- Keeps rain and dust out of an electronics box between its rims and a screwed-on sheet cover. It stays with the cover when the box is opened.
- Datum: the middle of the box, seen from above.
- Long rims: 1 mm aluminium edges, from 42 to 43 mm either side of the middle.
- End rims: plastic, 5 mm thick, from 140 to 145 mm either side.
- The cover lands on hard stops that leave 2 mm between its underside and all four rims. Its screws lie beyond the end rims.
- The cover's side lips have their inner faces 45.5 mm from the middle, with an inside bend radius of 1 mm.
- Vibration, and heat from the engine bay. Opened now and then for service.
- 30 a year.

The stops fix the gap at 2 mm, so the seal's thickness sets the squeeze. Closed-cell foam of 3 mm gives up a third of its height. That is enough to follow a cut sheet edge, and light enough for a thin cover on four screws.

I cut it as one closed frame, so there are no joints at the corners to leak, and stick it to the cover.

The long sides are 4.5 mm wide, from 40 to 44.5 mm. The 1 mm rim then has foam on both sides, 2 mm inside and 1.5 outside, which allows for a cover that sits a little off. The outer edge stops 1 mm short of the lip, just where the bend begins, so the foam lies flat. The ends are 5 mm wide and match the plastic rims. The inner corners are rounded to 2 mm.

CAD program (OpenSCAD, mm):

```openscad
// Cover gasket.

$fn = 96;

BOX_L = 280;
BOX_W = 86;
END_WALL = 5;
thick = 3;
wide = 4.5;

// Closed-cell foam, stuck under the cover and drawn as it is cut; the walls press a third into it.
module cover_gasket() {
    x = BOX_L / 2 + END_WALL;
    y = BOX_W / 2 + 1.5;
    linear_extrude(thick)
        difference() {
            square([2 * x, 2 * y], center = true);
            offset(r = 2) offset(delta = -2)
                square([2 * (x - END_WALL), 2 * (y - wide)], center = true);
        }
}

cover_gasket();
```
